Two of these carry a heavy spring cylinder between the cheeks of a robot's frame, one from each side. The cylinder swings about 16° each way.

Datum: the outer face of the cheek, measured inward.
- Cheek: 60 mm bore, 56 mm long. Its outer face is flat over 116 mm, with four M8 threads on an 82 mm circle.
- Bearing: in the cylinder, 50 mm bore, 28 mm wide, from 60 to 88 mm. Its inner ring must sit tight and be held against moving outward.
- Load: the cylinder pulls with up to 33 kN, shared by both sides.
- Fitting: from outside, once the cylinder hangs in place. It must come out again for service, after years of spatter and damp.
- 3,000 a year.

Each pin takes 16.5 kN in the middle of the bearing, 14 mm beyond the step. At the 50 mm journal that gives 16,500 × 14 / 12,270 = 19 MPa, so fit and wear matter more than strength. I turn it from quenched and tempered 42CrMo4 and grind the journal.

The body is 59.96 mm across and slides into the cheek. It runs on to 60 mm, 4 mm past the cheek, where its shoulder stops the inner ring. The journal is 50.015 mm, a light press in the bearing, and 28 mm long like the ring. Chamfers lead both in.

A flange of 104 × 10 mm lies on the cheek under four M8 screws and keeps the pin from turning or creeping out. An M12 thread in its middle takes a puller, since the bearing holds the journal tight. The exposed flange is painted.

The model, in build123d:

```python
"""Pivot pin."""

import math
from collections import namedtuple
from build123d import *

Faced = namedtuple("Faced", "name way level")
Seat = namedtuple("Seat", "name way level spots d depth cored lead", defaults=(0, 1))
Drilled = namedtuple("Drilled", "name way level spots d depth")
Grooved = namedtuple("Grooved", "name way level spots d depth island")
Reamed = namedtuple("Reamed", "name way level spots d depth through", defaults=(False,))
Tapped = namedtuple("Tapped", "name way level spots d depth through reach headings", defaults=(False, 0, ()))
Chamfered = namedtuple("Chamfered", "name way level spots d depth", defaults=(1.5,))
Pocket = namedtuple("Pocket", "name way level outline depth")
Ring = namedtuple("Ring", "bore outer width")


def polar(r, angle, centre=(0, 0)):
    return centre[0] + r * math.cos(math.radians(angle)), centre[1] + r * math.sin(math.radians(angle))


def bearing_of(a, b):
    return math.degrees(math.atan2(b[1] - a[1], b[0] - a[0]))


def ring(d, count, first=0, centre=(0, 0)):
    return [polar(d / 2, first + 360 * k / count, centre) for k in range(count)]


def tangents(outline):
    """For each circle, the direction from its centre to where the belt leaves it."""
    return [bearing_of(a, b) - math.degrees(math.acos((a[2] - b[2]) / math.dist(a[:2], b[:2]))) for a, b in zip(outline, outline[1:] + outline[:1])]


PITCH = {3: 0.5, 4: 0.7, 5: 0.8, 6: 1, 8: 1.25, 10: 1.5, 12: 1.75, 14: 1.5, 16: 2, 20: 1.5, 24: 3, 36: 2}
CLEAR = {3: 3.4, 4: 4.5, 5: 5.5, 6: 6.6, 8: 9, 10: 11, 12: 13.5, 16: 17.5}
DRILL_POINT = 140
SEAL_LEAD = 30  # degrees, of the chamfer that leads an O-ring into its bore
SLIP = 0.04  # off the shaft's diameter
JOURNAL = 0.015  # on the diameter, k6 under the bearing's inner ring
PIVOT_BEARING = Ring(50, 90, 28)  # BS2-2210-2RS, sealed on both sides
CRADLE_GAP = 184
CRADLE_THICK = 56
PIVOT_PIN_D = 60
PIN_FLANGE, PIN_SCREW_CIRCLE = (104, 10), 82
SHELL_BOSS = 180


def tube(inside, outside, start, end, lead=0):
    edge = (-lead,) if lead else ()
    return [(inside / 2, start, *edge), (outside / 2, start, *edge), (outside / 2, end, *edge), (inside / 2, end, *edge)]


def flanged_pin(steps):
    return [(0, -PIN_FLANGE[1]), (PIN_FLANGE[0] / 2, -PIN_FLANGE[1], -1), (PIN_FLANGE[0] / 2, 0), *steps, (0, steps[-1][1])]


PIN_JOURNAL = (PIVOT_BEARING.bore + JOURNAL) / 2
PIN_SHOULDER = CRADLE_THICK + CRADLE_GAP - SHELL_BOSS
PIVOT_PIN = flanged_pin([((PIVOT_PIN_D - SLIP) / 2, 0), ((PIVOT_PIN_D - SLIP) / 2, PIN_SHOULDER, -1), (PIN_JOURNAL, PIN_SHOULDER), (PIN_JOURNAL, PIN_SHOULDER + PIVOT_BEARING.width, -1)])
PIN_CUTS = [Drilled("screw holes", "-Z", -PIN_FLANGE[1], ring(PIN_SCREW_CIRCLE, 4, 45), CLEAR[8], PIN_FLANGE[1]), Tapped("puller thread", "-Z", -PIN_FLANGE[1], [(0, 0)], 12, 20)]
WAYS = {"+X": Vector(1, 0, 0), "-X": Vector(-1, 0, 0), "+Y": Vector(0, 1, 0), "-Y": Vector(0, -1, 0), "+Z": Vector(0, 0, 1), "-Z": Vector(0, 0, -1)}


def point(way, level, spot=(0, 0)):
    xyz = list(spot[:2])
    xyz.insert("XYZ".index(way[-1]), level)
    return Vector(xyz)


def place(way, level, spot=(0, 0), turn=0):
    """A frame on a face, Z along way; its X lies turn degrees from the first of the two other axes toward the second."""
    return Plane(point(way, level, spot), x_dir=point(way, 0, polar(1, turn)), z_dir=WAYS[way]).location


def belt(outline, axis="Z", level=0):
    """The face inside an outline."""
    if len(outline) == 1:
        return Face(Wire.make_circle(outline[0][2], Plane(place("+" + axis, level, outline[0]))))
    leave, edges = tangents(outline), []
    for k, (a, b) in enumerate(zip(outline, outline[1:] + outline[:1])):
        sweep = (leave[k] - leave[k - 1]) % math.copysign(360, a[2])
        arc = [point(axis, level, polar(a[2], leave[k - 1] + f * sweep, a)) for f in (0, 0.5, 1)]
        edges += [Edge.make_three_point_arc(*arc), Edge.make_line(arc[2], point(axis, level, polar(b[2], leave[k], b)))]
    return Face(Wire(edges))


def corners(profile):
    """A closed profile (r, z, size) corner by corner: one point if sharp, two for a chamfer (size < 0), three on a radius."""
    out = []
    for a, b, c in zip(profile[-1:] + profile[:-1], profile, profile[1:] + profile[:1]):
        here = Vector(b[:2])
        back, on = (Vector(a[:2]) - here).normalized(), (Vector(c[:2]) - here).normalized()
        if len(b) == 2:
            out.append([here])
        elif b[2] < 0:
            out.append([here - back * b[2], here - on * b[2]])
        else:
            half = math.radians(back.get_angle(on)) / 2
            out.append([here + back * b[2] / math.tan(half), here + (back + on).normalized() * b[2] * (1 / math.sin(half) - 1), here + on * b[2] / math.tan(half)])
    return [[(p.X, p.Y) for p in corner] for corner in out]


def section(profile, where=Location()):
    """The face of a profile, to be revolved about the Z of where."""
    points = [[Vector(r, 0, z) for r, z in corner] for corner in corners(profile)]
    edges = []
    for corner, after in zip(points, points[1:] + points[:1]):
        if len(corner) > 1:
            edges.append(Edge.make_line(*corner) if len(corner) == 2 else Edge.make_three_point_arc(*corner))
        edges.append(Edge.make_line(corner[-1], after[0]))
    return Face(Wire(edges)).moved(where)


def spun(profile, axis="Z", spot=(0, 0)):
    return Solid.revolve(section(profile, place("+" + axis, 0, spot, -100)), 360, Axis(point(axis, 0, spot), WAYS["+" + axis]))


def core_size(cut):
    """The drill under a tapped or reamed hole, and how deep its full diameter goes."""
    if isinstance(cut, Tapped):
        return round((cut.d - PITCH[cut.d]) * 10 - 0.01 * (cut.d == 12)) / 10, max(cut.depth + 2 * PITCH[cut.d], cut.reach)
    return cut.d - 0.2, cut.depth + 0.505


def mouths(cut):
    """A frame at the mouth of each hole, Z toward the tool."""
    if isinstance(cut, Tapped) and cut.headings:
        return [place(cut.way, cut.level, spot, heading) * Rot(0, 90, 0) for spot, heading in zip(cut.spots, cut.headings)]
    return [place(cut.way, cut.level, spot) for spot in cut.spots]


def machine(cuts):
    """Takes seats and holes out of the part that is being built."""
    tools = []
    for cut in cuts:
        if isinstance(cut, Faced):
            continue
        if isinstance(cut, Pocket):
            tools.append(Solid.extrude(belt(cut.outline, cut.way[1], cut.level), WAYS[cut.way] * -cut.depth))
            continue
        r = cut.d / 2
        profile = [(0, 1), (r, 1), (r, -cut.depth), (0, -cut.depth)]
        if isinstance(cut, Seat) and cut.lead:
            profile[:2] = [(0, 0), (r + cut.lead, 0), (r, -cut.lead)]
        if isinstance(cut, Grooved):
            profile = tube(cut.island, cut.d, -cut.depth, 1)
        if isinstance(cut, Chamfered):
            profile[:2] = [(0, 0), (r + cut.depth * math.tan(math.radians(SEAL_LEAD)), 0)]
        if isinstance(cut, (Tapped, Reamed)) and not cut.through:
            core, deep = core_size(cut)
            profile[-1:] = [(core / 2, -cut.depth), (core / 2, -deep), (0, -deep - (core <= 25) * core / 2 / math.tan(math.radians(DRILL_POINT / 2)))]
        tool = spun(profile)
        tools += [tool.moved(mouth) for mouth in mouths(cut)]
    add(tools, mode=Mode.SUBTRACT)


profile = PIVOT_PIN
cuts = PIN_CUTS

with BuildPart() as piece:
    revolve(section(profile), Axis.Z)
    if cuts:
        machine(cuts)

result = piece.part
```
